A box with an air cylinder hangs under a robot's wrist and presses a sander on the work. This is the box's lid, by which it all hangs. Depths count from its top.
- A disc, Ø99.9 × 5, stays on the wrist and must end flush with the lid's top. Four M4 screws come down through it on Ø88, at 45° to the box's sides, and reach 7 below it. Under it stand four screw heads, Ø10 × 6, on Ø50.
- Box: a square tube, 110 outside, wall 2.5, its upper end at depth 16. Four long M4 screws come up its corners on a 92 square and enter by 7. The lid must centre the tube. Flange sealant closes the seam between them.
- Load: 35 N of sideways drag, 250 below the top; about 3 kg of weight.
- Sanding dust must stay out.
- 2,000 a year.

The drag gives 35 N × 0.25 m = 8.8 N m at the top, held by four screws on Ø88: at most 100 N in one, when the drag runs towards a corner. So 6061-T6 is ample, and the shape follows from the fits. I mill it from plate, as square outside and round pockets both suit one machine.

The upper pocket is Ø100 × 5 and takes the disc flush, which also centres the box under the wrist. A second pocket, Ø72 and 6.5 deeper, leaves 0.5 mm under the screw heads. The floor below is still 6.5 thick.

Underneath, a round spigot, Ø104.8 × 2, fits between the tube's walls with 0.1 mm a side. A round one clears the screw channels in the corners.

All eight M4 threads are 8.5 deep and blind, so dust finds no way through. Corners are chamfered by 4. Tumbling and anodising finish it.

The model, in OpenSCAD:

```openscad
// Unit top plate.

$fn = 96;
eps = 0.01;

LEAD_IN = 0.4;
PITCH = 0.7;  // M4
DRILL_POINT = 140;
UNIT = 110;
UNIT_CORNER = 4;
UNIT_TOP = 16;
UNIT_SCREWS = 92;
UNIT_WALL = 2.5;
UNIT_SPIGOT = 2;  // the spigot centres the tube
UNIT_PILOT = UNIT / 2 - UNIT_WALL - 0.1;
// the disc on the wrist, and the room for the screw heads under it
MOUNT_R = 50;
MOUNT = 5;
MOUNT_SCREW_R = 44;
MOUNT_POCKET = [36, 6.5];

SCREW = 4;
SCREW_DEPTH = 8.5;

pocket = MOUNT_POCKET[0];
floor_z = -MOUNT - MOUNT_POCKET[1];
end = -UNIT_TOP - UNIT_SPIGOT;

module chamfered_square(side, corner) {
    hull() {
        square([side, side - 2 * corner], center = true);
        square([side - 2 * corner, side], center = true);
    }
}

// Revolves a half section of [r, z] about the z axis.
module turn(profile) {
    rotate_extrude($fn = 360) polygon(profile);
}

// Blind tapped hole, down from z = 0, with its core drilled two pitches deeper.
module tapped_hole(d, depth) {
    core = (d - PITCH) / 2;
    full = depth + 2 * PITCH;
    point = core / tan(DRILL_POINT / 2);
    rotate_extrude()
        polygon([
            [0, eps], [d / 2, eps], [d / 2, -depth],
            [core, -depth], [core, -full], [0, -full - point]
        ]);
}

difference() {
    union() {
        translate([0, 0, -UNIT_TOP])
            linear_extrude(UNIT_TOP) chamfered_square(UNIT, UNIT_CORNER);
        turn([
            [0, end], [UNIT_PILOT - LEAD_IN, end], [UNIT_PILOT, end + LEAD_IN],
            [UNIT_PILOT, -UNIT_TOP + eps], [0, -UNIT_TOP + eps]
        ]);
    }

    turn([
        [0, floor_z], [pocket, floor_z], [pocket, -MOUNT], [MOUNT_R, -MOUNT],
        [MOUNT_R, -LEAD_IN], [MOUNT_R + LEAD_IN, 0], [MOUNT_R + LEAD_IN, eps], [0, eps]
    ]);

    for (a = [45:90:315])
        rotate(a) translate([MOUNT_SCREW_R, 0, -MOUNT])
            tapped_hole(SCREW, SCREW_DEPTH);

    for (x = [-1, 1], y = [-1, 1])
        translate([x * UNIT_SCREWS / 2, y * UNIT_SCREWS / 2, -UNIT_TOP])
            rotate([180, 0, 0]) tapped_hole(SCREW, SCREW_DEPTH);
}
```
